Each drive wheel of a floor scrubber sits beside a channel-shaped frame of 5 mm steel plate that carries the water tank on its upper flange and stands on the axle housing with its lower one; this part stiffens the channel. Take x from the axle's centre, positive to the rear, and y outward from the web's outer face: the flanges' inner faces are 80.5 mm apart, the upper flange spans x -126 to 23 and is screwed up at (-100, 80) and (3, 24), and the lower one spans x -55 to 62 and reaches y 55, on a pad of the axle housing whose flat top spans x -15 to 15 and y 12 to 48, with nuts 15 mm across corners at (-42, 30) and (42, 30). The tyre's inner side runs at y 63, up to 1.7 kN comes down through one frame, the underside of the machine is wet, and 4,000 are needed a year.

The load enters the upper flange on both sides of a line about 45 mm out from the web, and should go straight down instead of bending the channel. A flat plate of S355, 5 mm like the frame, does that. It is laser-cut, welded between the flanges and powder coated together with the frame.

At y 45 to 50 it runs between the two tank screws, and clears the nuts on one side and the tyre by 13 mm on the other. Its top edge is 137 mm long and passes both tank screws. The foot is only 46 mm long, from x -26 to 20, so that it stands between the two nuts and leaves them free for a socket. The front edge drops 12 mm and then slopes back to the foot.

The foot is the weakest section: 1,700 N on 46 x 5 mm is 7.4 MPa. Only 30 x 3 mm of it stands over the flat of the pad; if that bore the whole load it would see 19 MPa, still far below the 355 MPa at which S355 yields.

The model, in CadQuery:

```python
"""Frame gusset. Welded in between the flanges of a frame, it props the upper one straight down onto the axle's pad.
Here the axle's centre is at x 692, z is the height above the floor, and y 0 lies 45 mm out from the web"""

import cadquery as cq

BASE_Z = 212
WHEEL_D = 203
AXLE_Z = WHEEL_D / 2
PLATE = 5
FOOT_Z = AXLE_Z + 20

low, high = FOOT_Z + PLATE, BASE_Z - PLATE

result = (
    cq.Workplane("XZ")
    .polyline([(666, low), (712, low), (712, high), (575, high), (575, high - 12)])
    .close()
    .extrude(-PLATE)
    .edges("|Y")
    .edges("<X")
    .edges("<Z")
    .fillet(5)
)
```
